- This part holds the lower guide bush of a moving contact rod, inside the tubular piston of an SF6 interrupter.
- Outside: a seat in the piston, 76 mm bore and 15 mm long. The part comes in from below through a bore of 77 mm.
- Centre: a bush 32 mm outside and 15 mm long, concentric with the seat. The 28 mm rod slides in it by 95 mm.
- Side load from the rod's links: up to about 5 kN, an estimate still to be tested.
- Gas: the cylinder above refills through this part. The ports in the piston's crown are six of 12 mm, and this part must not throttle them.
- Surroundings: dry SF6 at 0.45 MPa with traces of arc products. Nothing may work loose in 3,000 operations.
- 600 a year.

The guide must hold a bush in the middle of a tube and still let gas past it. A plain disc does both: 15 mm thick, as long as its seat and its bush, bored 32 mm and pierced by ten ports.

The ports are 14 mm on a 56 mm circle. Together they open 1,539 mm² (10 × 153.9); the crown's ports open 679 mm² (6 × 113). The gas passes both in turn, so six ports like the crown's would throttle the refill: they would double the pressure drop, and at the same drop only 71% of the gas would get through (1/√2). The ten add only about a fifth to the crown's drop ((679/1,539)² = 0.19), and at the same drop 92% gets through (1/√1.19). They leave 5 mm of metal round the bush, 3 mm at the rim and 3.3 mm between neighbours.

It is turned from aluminium bar and then drilled. The rim is 0.06 mm larger than its seat, so it is pressed in and needs no screws that could drop into the gas room. Chamfers of 1 mm start it in the bore. The side load puts only about 5 MPa on the rim (5,000 N over 76 × 13 mm). Even if just two of the webs between the ports took it all, they would see about 50 MPa (5,000 N over 2 × 3.3 × 15 mm).

The part in build123d (millimetres):

```python
"""Rod guide."""

from math import cos, radians, sin
from build123d import *

def polar(radius, angle, centre=(0, 0)):
    return centre[0] + radius * cos(radians(angle)), centre[1] + radius * sin(radians(angle))


def bolt_circle(diameter, count, start=0):
    return [polar(diameter / 2, start + 360 * k / count) for k in range(count)]


PRESS = 0.03
GUIDE_D = 76
GUIDE_BUSH = (28, 32, 15)
GUIDE_PORT = 14
GUIDE_PORTS = bolt_circle(56, 10)  # 1539 mm2, in series with the 679 of the piston's crown
CUT = Mode.SUBTRACT
CENTRE = [(0, 0)]


def boss(diameter, start, end, at=CENTRE, plane=Plane.XY, mode=Mode.ADD):
    with BuildSketch(plane.offset(start)) as sketch, Locations(*at):
        Circle(diameter / 2)
    extrude(sketch.sketch, end - start, dir=plane.z_dir, mode=mode)


def bore(diameter, start, end, at=CENTRE, plane=Plane.XY):
    boss(diameter, start, end, at, plane, CUT)


with BuildPart() as piece:
    boss(GUIDE_D + 2 * PRESS, 0, GUIDE_BUSH[2])
    chamfer(piece.edges().filter_by(GeomType.CIRCLE), 1)
    bore(GUIDE_BUSH[1], 0, GUIDE_BUSH[2])
    bore(GUIDE_PORT, 0, GUIDE_BUSH[2], GUIDE_PORTS)

result = piece.part
```
